A hydraulic cylinder tilts the forks of a pallet truck by pushing on a pin, and two of these pieces hold that pin, one on each side of the cylinder's eye. From the pin's axis, the steel rail that they stand on has its face 45 behind and reaches from 60 below to 40 above. Bronze shoes slide along the rail's lower edge, past both pieces, and cover its face up to 38 below the axis. The eye is 32 wide and the pin 25 in diameter. At full forward tilt the cylinder's head comes within 33 in front of the axis. At the relief pressure of 150 bar the cylinder pushes 58 kN toward the rail and pulls 46 kN away from it, shared by the two. The need is 120 a year.

Each lug takes 29 kN in push and 23 kN in pull. I make it from 20 mm S355 plate, laser-cut and welded to the rail. The pin then presses on its seat with 29,000 / (25 × 20) = 58 MPa. In pull, the section beside the hole is (66 − 25) × 20 = 820 mm², which gives 28 MPa. Both are low, which suits a load that comes back with every pallet.

The lug is 66 high, from 30 below the axis to 36 above, so it stays on the rail's face, with 4 mm left for a weld at the top and 8 mm below, where the shoes pass. The lower weld's leg is therefore 6 mm at most. The lug reaches 30 in front of the axis, clear of the cylinder's head, with 28 mm corners.

Welding would pull two finished holes out of line. The 25 mm seats are therefore drilled and reamed through both lugs together after welding. The lug is flat and the same from both faces, so one shape serves left and right.

The model, in CadQuery:

```python
"""Tilt lug."""

import cadquery as cq

PLATE = 20  # the lug's thickness
TILT_Y = 1085
TILT_PIN_D = 25
GUIDE_Y = 1130

lug = (
    cq.Workplane("YZ")
    .polyline([(GUIDE_Y - TILT_Y, -30), (GUIDE_Y - TILT_Y, 36), (-30, 36), (-30, -30)])
    .close()
    .extrude(PLATE)
    .edges("|X and <Y")
    .fillet(28)
    .faces("<X")
    .workplane(origin=(0, 0, 0))
    .hole(TILT_PIN_D)
)

result = lug
```
